The upright front of a snow robot's body, 580 mm wide, needs a cover between z 222 and the underside of a sloping hood, which meets it at z 354 (heights from the ground). Behind it stand the side walls' flanges, 32 mm wide at each edge, and the floor's upturned lip, 512 mm wide and reaching up to z 247. Four lamps with faces of 51.4 × 23.4 mm look out through it at x ±149 and ±212 from the middle, z 321, and their brackets are fixed to its back; it meets thrown snow and salt, is never opened in service, and 20 are made a year.

The panel never has to come off, so it can be one flat sheet riveted to its neighbours. I use 1.5 mm DC01, laser cut. Steel lets the lamp brackets be spot welded to the back, and powder coat keeps off the salt.

It measures 580 × 132. The lamp openings are 52 × 24 with 3 mm corners, which leaves 0.3 mm round each lamp. Between the two lamps of a pair a web of 11 mm remains.

Twelve holes of 4.2 mm take 4 mm blind rivets. Six go into the floor's lip at z 235, and three into each wall flange at x ±272. Along the bottom the pitch is an even 78 mm, and up the sides it is 53. There are no folds, because the flanges and brackets behind the sheet stiffen it.

The part in build123d (millimetres):

```python
"""Front panel. The sketch's x and y are the robot's x and z."""

import math
from build123d import *

SIDES = (1, -1)  # left, right
COVER_T = 1.5
HALF_W = 290
DECK_Z = 456
HINGE_Y = 275
HOOD_ANGLE = 20
BROW_Z = DECK_Z - HINGE_Y * math.tan(math.radians(HOOD_ANGLE))
CHIN_Z = 222  # lower edge of the front panel
SCREW_X = 272  # line of the side rivets, from the middle
RIVET_HOLE, RIVET_Z, RIVET_RISE = 4.2, 235, 53
CHIN_RIVETS = [(SCREW_X * k / 7, RIVET_Z) for k in (-5, -3, -1, 1, 3, 5)]
SIDE_RIVETS = [(s * SCREW_X, RIVET_Z + k * RIVET_RISE) for s in SIDES for k in range(3)]
LAMP_X, LAMP_Z = (149, 212), 321
LAMP_W, LAMP_H = 52, 24  # opening

top = BROW_Z - COVER_T / math.cos(math.radians(HOOD_ANGLE))
with BuildPart() as panel:
    with BuildSketch():
        with Locations((0, (top + CHIN_Z) / 2)):
            RectangleRounded(2 * HALF_W, top - CHIN_Z, 1)
        with Locations(*[(s * x, LAMP_Z) for s in SIDES for x in LAMP_X]):
            RectangleRounded(LAMP_W, LAMP_H, 3, mode=Mode.SUBTRACT)
        with Locations(*CHIN_RIVETS, *SIDE_RIVETS):
            Circle(RIVET_HOLE / 2, mode=Mode.SUBTRACT)
    extrude(amount=COVER_T)

result = panel.part
```
